A sealed RJ45 cable plug has to lock onto a small metal electronics box. This part surrounds the jack and takes the plug. Heights run from the box wall it sits on.
- Jack: 16 x 13.2 mm, through the wall, its mouth at 3.7 mm.
- The plug's body needs a clear opening of 18.5 x 20.5 mm round the jack. Its clip hooks behind two catches, 24.4 mm over both, at 9 mm height, and must ride over them from outside.
- Box wall: a shallow seat of 22.3 x 24.3 mm with 5 mm corners, and two M1.6 threads 17.1 mm apart, above and below the jack.
- The plug must not strike the screws.
- A flat rubber gasket, 1 mm thick, seals the joint; IP64 when plugged.
- Plugged and pulled by hand. 3,000 a year.

Thin walls and small catches that a clip wears on point to zinc. I die-cast it, drill two holes, tumble it and leave it bright.

The outside is 22 x 24 mm at the catches and tapers to both ends, which leaves a 0.3 mm gap all round in the seat. The walls are 1.3 mm at the mouth. It stands 15.5 mm high. The floor lies at 3.7 mm, so the jack's mouth ends flush with it, in a window with at least 0.2 mm a side.

The screws' heads lie in a slot, on a seat at 2 mm. An M1.6 head is 1.6 mm high, so it stays 0.1 mm under the floor and the plug can't touch it.

Below, a recess 0.8 mm deep takes the 1 mm gasket. The rim closes on metal, which limits the squeeze to 20%.

The catches are 4 mm wide, square behind at 9 mm and sloping toward the mouth. The die parts at exactly that height, so the square faces need no slide.

The part in build123d (millimetres):

```python
"""Socket shroud."""

from functools import cache
from math import copysign, radians, tan
from build123d import *

DRAFT, SHORT_DRAFT, CORE_DRAFT = 0.8, 1.5, 3
CLEAR = {1.6: 1.8, 2: 2.4, 2.5: 2.9, 3: 3.4, 4: 4.3}
GASKET_ROOM = 0.8
SHROUD_W = 22
SHROUD_H = 24
SHROUD_R = 5
SHROUD_L = 15.5
SHROUD_WALL = 1.4
SHROUD_LUG = 9
SHROUD_FLOOR = 3.7
SHROUD_SCREWS = 17.1
SHROUD_SCREW_SEAT = 2
JACK_WINDOW = (16.6, 13.8, 1.2)


def level(z):
    return Plane.XY.offset(z)


def outline(corners, plane=Plane.XY):
    """A face through corners (x, y[, radius]), counter-clockwise."""
    with BuildSketch(plane) as sketch:
        Polygon(*[corner[:2] for corner in corners], align=None)
        for x, y, radius in (corner for corner in corners if len(corner) == 3):
            fillet(sketch.vertices().sort_by_distance((x, y, 0))[0], radius)
    return sketch.sketch


def inset(corners, by):
    """The same corners with every side moved inward; no radius falls under 0.4."""
    moved = []
    for before, corner, after in zip(corners[-1:] + corners[:-1], corners, corners[1:] + corners[:1]):
        coming, going = (Vector(corner[:2]) - Vector(before[:2])).normalized(), (Vector(after[:2]) - Vector(corner[:2])).normalized()
        mitre = (coming + going) * (by / (1 + coming.dot(going)))
        moved.append((corner[0] - mitre.Y, corner[1] + mitre.X, *(max(r - copysign(1, coming.cross(going).Z) * by, 0.4) for r in corner[2:])))
    return moved


def drafted(corners, wide, narrow, angle=DRAFT):
    """The two ends of a prism that has its full outline at z = wide and its draft toward z = narrow."""
    return [outline(corners, level(wide)), outline(inset(corners, abs(narrow - wide) * tan(radians(angle))), level(narrow))]


def oblong(x0, x1, y0, y1, radius):
    return [(x0, y0, radius), (x1, y0, radius), (x1, y1, radius), (x0, y1, radius)]


def centred(width, height, radius):
    return oblong(-width / 2, width / 2, -height / 2, height / 2, radius)


SHROUD_PLAN = centred(SHROUD_W, SHROUD_H, SHROUD_R)


@cache
def socket_shroud_casting():
    with BuildPart() as part:
        loft(drafted(SHROUD_PLAN, SHROUD_LUG, 0, 1), ruled=True)
        loft(drafted(SHROUD_PLAN, SHROUD_LUG, SHROUD_L, 1.2), ruled=True)
        loft([outline(centred(SHROUD_W + proud, wide, 0.6), level(SHROUD_LUG + z)) for proud, wide, z in ((2.4, 4, 0), (2.2, 3.9, 1.5), (0.2, 3.7, 4))], ruled=True)  # lugs for the plug's clip
        loft(drafted(inset(SHROUD_PLAN, SHROUD_WALL), SHROUD_L, SHROUD_FLOOR, SHORT_DRAFT), ruled=True, mode=Mode.SUBTRACT)
        loft(drafted(inset(SHROUD_PLAN, 0.9), 0, GASKET_ROOM, CORE_DRAFT), ruled=True, mode=Mode.SUBTRACT)
        loft(drafted(centred(*JACK_WINDOW), SHROUD_FLOOR, GASKET_ROOM, SHORT_DRAFT), ruled=True, mode=Mode.SUBTRACT)
        loft(drafted(centred(3.6, SHROUD_SCREWS + 3.4, 1.7), SHROUD_FLOOR, SHROUD_SCREW_SEAT, CORE_DRAFT), ruled=True, mode=Mode.SUBTRACT)  # sinks both screws' heads
    return part.part


with BuildPart() as part:
    add(socket_shroud_casting())
    with GridLocations(0, SHROUD_SCREWS, 1, 2):
        Hole(CLEAR[1.6] / 2)

result = part.part
```
